The user of a bench microscope works for hours with both hands on the base, beside the focus knobs. Each shoulder of the painted metal base gets a pad that is warmer and tougher to the touch than paint.

Measured from the base's middle plane (x), the top of its rear face (y) and the bench (z):
- The shoulder falls in a straight line from x 36.5, z 64 to x 95.5, z 53. There it turns down into a nearly upright side.
- A recess 1 mm deep takes the pad. It runs from x 50.6 outward and over the edge down to z 48.1, and from y 6.6 to y 202.4. Its two corners on the slope have a radius of about 4 mm; the two at the lower edge are square.
- The recess floor turns the edge with a radius of 3.5 mm.
- The pad carries a resting hand, and the base backs it everywhere.
- It is glued to the recess floor.
- It meets skin, sweat and cleaning cloths.
- Left and right are needed: 4,000 pads a year in all.

The base carries the load, so the pad only has to be a skin that fits. I mould it in dark grey ABS, which feels warmer than metal and needs no paint. The core has the shape of the recess floor.

The wall is 1.8 mm. With 1 mm sunk in the recess, 0.8 mm stands proud, so the hand meets the pad and not the recess's rim. But the hand would feel the pad's own rim if that were sharp. The rim's exposed edge therefore has a radius of 0.5 mm all round, which fits in the 0.8 mm, and so have its two lower corners. The pad follows the slope and wraps over the edge to z 48.5, where the side of the hand lies. Its outer edge has a radius of 5.3 mm, which keeps the wall even round the 3.5 mm inside.

In plan it runs from x 51 and is 195 mm long, which leaves 0.4 mm to the recess all round for scatter in casting and moulding. The two ends are alike, so the same pad turned half round fits the other shoulder, and one mould makes all 4,000.

CAD program (CadQuery, mm):

```python
"""Hand rest. x and z are the brief's; y 0 is the pad's middle, at the brief's y 104.5."""

from math import radians, tan
import cadquery as cq

BASE_W = 192
BASE_FRONT = 210
BASE_DRAFT = 1
RIM_Z = 22
SHOULDER_Z = 53
DECK_Z = 64
PLINTH_Z = 72
REST_X, REST_Y, REST_T, REST_SINK, REST_LIP_Z = 51, (7, 202), 1.8, 1, 48.5
ARM_W = 73


def slope(angle):
    return tan(radians(angle))


def span(size, middle=0):
    return (middle - size / 2, middle + size / 2)


def side_x(z):
    return BASE_W / 2 - (z - RIM_Z) * slope(BASE_DRAFT)


def shoulders(inset, ys):
    """The base's section, drawn in by inset, between two y."""
    x, edge = side_x(0) - inset, side_x(SHOULDER_Z) - inset
    half = [(x, 0), (edge, SHOULDER_Z - 0.85 * inset), (ARM_W / 2, DECK_Z - inset)]
    return (
        cq.Workplane("XZ", origin=(0, ys[1], 0))
        .polyline(half + [(-a, b) for a, b in half[::-1]])
        .close()
        .extrude(ys[1] - ys[0])
        .edges("|Y")
        .edges(">>Z[1]")
        .fillet(max(4.5 - inset, 1.5))
    )


rest_patch = (
    cq.Workplane("XY", origin=((REST_X + BASE_W) / 2, 0, REST_LIP_Z))
    .rect(BASE_W - REST_X, REST_Y[1] - REST_Y[0])
    .extrude(PLINTH_Z - REST_LIP_Z)
    .edges("|Z")
    .fillet(4)
)

rest = (
    shoulders(REST_SINK - REST_T, span(BASE_FRONT))
    .cut(shoulders(REST_SINK, span(BASE_FRONT)))
    .intersect(rest_patch)
    .edges("|X or >Z or >X")  # lower corners, top and lower edge; from the top edge the radius runs on down both ends
    .fillet(0.5)
)

result = rest
```
